Top half of a ball-shaped pump unit, 140 mm across, that stands beside a patient. It carries the control panel and the board behind it.

Datum: the ball's centre, z square to the panel.

- Lower shell: outside radius 70 at z = 0. Its lip stands 2.5 mm up and tapers from radius 68.8 to 68.3.
- Four 2.9 × 9.5 mm thread-forming screws come from below, through columns that end at z = 18, at (±22, −56) and (±27, 45.5).
- Panel: a clear disc, 100 × 1.5 mm, on 0.5 mm of adhesive film whose underside is at z = 40.
- Control board: 84 mm in diameter, upper face at z = 29.5, with screws of the same size at (±36, −4) and (±22, 29).
- Display: 50 × 31 mm, centred at y = 5.5, top at z = 39.8.
- Four touch plates, 9 mm in diameter, on a 33 mm radius at ±17.5° and ±52.5° from −y. They press against the film.
- Handled daily and wiped clean.
- Yearly need: 20,000.

This is a visible shell with bosses and a recess, all facing up or down, so it can be moulded in ABS with a plain two-part tool. The wall is 2.4 mm.

The panel lies in a recess 100.6 mm wide and 2 mm deep, which brings its face flush at z = 42. Round it, a rounded rim stands nearly 4 mm proud and shields the disc's edge. The rim is hollowed from inside so that it doesn't become a thick ring that sinks.

The recess has a 2 mm floor to carry the film. It is cut away for the display, 52 × 33 mm, and for the touch plates, 11 mm each, which leaves 1 mm round every one.

Eight bosses, 6 mm at their ends with 2.3 mm pilots, come down to z = 18 for the case screws and to 29.5 for the board. At the lower edge a tapered step takes the other shell's lip with 0.2 mm of play and draws the halves into line. It leaves 1 mm of wall outside.

The model, in OpenSCAD:

```openscad
// Upper shell.

$fn = 96;
TURN_FN = 360;  // facets of the large turned shapes
ARC_STEPS = 48;
eps = 0.01;

PIN_DRAFT = 0.6;
BALL_R = 70;
BALL_WALL = 2.4;
FACE_Z = 42;
BEZEL = [55.5, 47.5];  // corner of the raised rim round the panel, and its rounding
BEZEL_R = 3;
BEZEL_GROOVE = [[52.7, 38], [54, 43]];  // hollows the rim
PANEL_D = 100;
PANEL_THICK = 1.5;
PANEL_PLAY = 0.3;
PANEL_FLOOR = 2;
MASK = 0.5;
RECESS_Z = FACE_Z - PANEL_THICK - MASK;
LIP_HEIGHT = 2.5;  // the tapered lip draws the shells into line
LIP_INSET = 1.2;
LIP_LEAD = 0.5;
PLAY = 0.2;
WINDOW = [52, 33];
WINDOW_R = 1.5;
WINDOW_Y = 5.5;
KEYS = [for (a = [-52.5, -17.5, 17.5, 52.5]) [33 * sin(a), -33 * cos(a)]];
KEY_HOLE_D = 11;
PILOT_D = 2.3;
BOSS_D = 6;
CASE_SCREWS = [for (p = [[22, -56], [27, 45.5]], side = [-1, 1]) [side * p.x, p.y]];
CASE_JOINT = 18;
CONTROL_TOP = 29.5;
CONTROL_SCREWS = [[-36, -4], [36, -4], [-22, 29], [22, 29]];

ceiling = RECESS_Z - PANEL_FLOOR;
bosses = [
    for (p = CASE_SCREWS) [p.x, p.y, CASE_JOINT],
    for (p = CONTROL_SCREWS) [p.x, p.y, CONTROL_TOP]
];

// The flank of the ball is an arc about a point on the joint plane.
flank_r = (pow(BEZEL.y, 2) + pow(BALL_R - BEZEL.x, 2)) / (2 * (BALL_R - BEZEL.x));
flank_centre = [BALL_R - flank_r, 0];

// Points along an arc from angle a to angle b, without its last point.
function arc(centre, r, a, b, steps = ARC_STEPS) =
    [for (i = [0 : steps - 1])
        let (t = a + (b - a) * i / steps)
        centre + r * [cos(t), sin(t)]];

// A solid of revolution from [radius, height] corners.
module turned(profile) {
    rotate_extrude($fn = TURN_FN) polygon(profile);
}

// A boss from its free end at z = 0, widening toward its root at z = height.
module drafted(diameter, height, draft = PIN_DRAFT) {
    cylinder(h = height, r1 = diameter / 2, r2 = diameter / 2 + height * tan(draft));
}

// A cored hole for a thread-forming screw, from its mouth at z = 0; it has that diameter halfway down.
module pilot(diameter, depth) {
    taper = depth * tan(PIN_DRAFT);
    translate([0, 0, -eps])
        cylinder(h = depth + eps, d1 = diameter + taper, d2 = diameter - taper);
}

// The upper half of the ball with its raised rim.
module upper_half() {
    recess = PANEL_D / 2 + PANEL_PLAY;
    slope = atan2(BEZEL.y - FACE_Z, BEZEL.x - recess);
    along = [cos(slope), sin(slope)];

    // centre of the rim's rounding, tangent to the slope and to the flank
    start = [recess, FACE_Z] + BEZEL_R * [sin(slope), -cos(slope)] - flank_centre;
    run = -start * along
        + sqrt(pow(start * along, 2) - start * start + pow(flank_r - BEZEL_R, 2));
    offset_centre = start + run * along;
    flank_angle = atan2(offset_centre.y, offset_centre.x);

    turned(concat(
        [[0, 0], [0, RECESS_Z], [recess, RECESS_Z], [recess, FACE_Z]],
        arc(flank_centre + offset_centre, BEZEL_R, slope + 90, flank_angle),
        arc(flank_centre, flank_r, flank_angle, 0),
        [[BALL_R, 0]]
    ));
}

// The room in the upper half, inside a wall of that thickness.
module hollow(inset) {
    r = flank_r - inset;
    turned(concat(
        [[0, 0], [0, ceiling]],
        BEZEL_GROOVE,
        arc(flank_centre, r, asin(BEZEL_GROOVE[1].y / r), 0),
        [[BALL_R - inset, 0]]
    ));
}

module posts() {
    difference() {
        for (p = bosses)
            translate(p) drafted(BOSS_D, BEZEL.y - p.z);
        for (p = CASE_SCREWS) {
            roof = min(ceiling + 0.6,
                       sqrt(pow(BALL_R - BALL_WALL, 2) - pow(norm(p) + PILOT_D / 2, 2)));
            translate([p.x, p.y, CASE_JOINT]) pilot(PILOT_D, roof - CASE_JOINT);
        }
    }
}

module room() {
    difference() {
        hollow(BALL_WALL);
        posts();
    }
    // seat of the lip
    lip_r = BALL_R - LIP_INSET + PLAY;
    turned([
        [0, -eps],
        [lip_r, -eps],
        [lip_r, 0],
        [lip_r - LIP_LEAD + PLAY, LIP_HEIGHT + PLAY],
        [0, LIP_HEIGHT + PLAY]
    ]);
}

difference() {
    upper_half();
    room();
    translate([0, 0, ceiling - eps])
        linear_extrude(PANEL_FLOOR + 2 * eps) {
            translate([0, WINDOW_Y])
                offset(r = WINDOW_R)
                    square(WINDOW - 2 * [WINDOW_R, WINDOW_R], center = true);
            for (p = KEYS)
                translate(p) circle(d = KEY_HOLE_D);
        }
    for (p = CONTROL_SCREWS)
        translate([p.x, p.y, CONTROL_TOP])
            pilot(PILOT_D, ceiling + 0.6 - CONTROL_TOP);
}
```
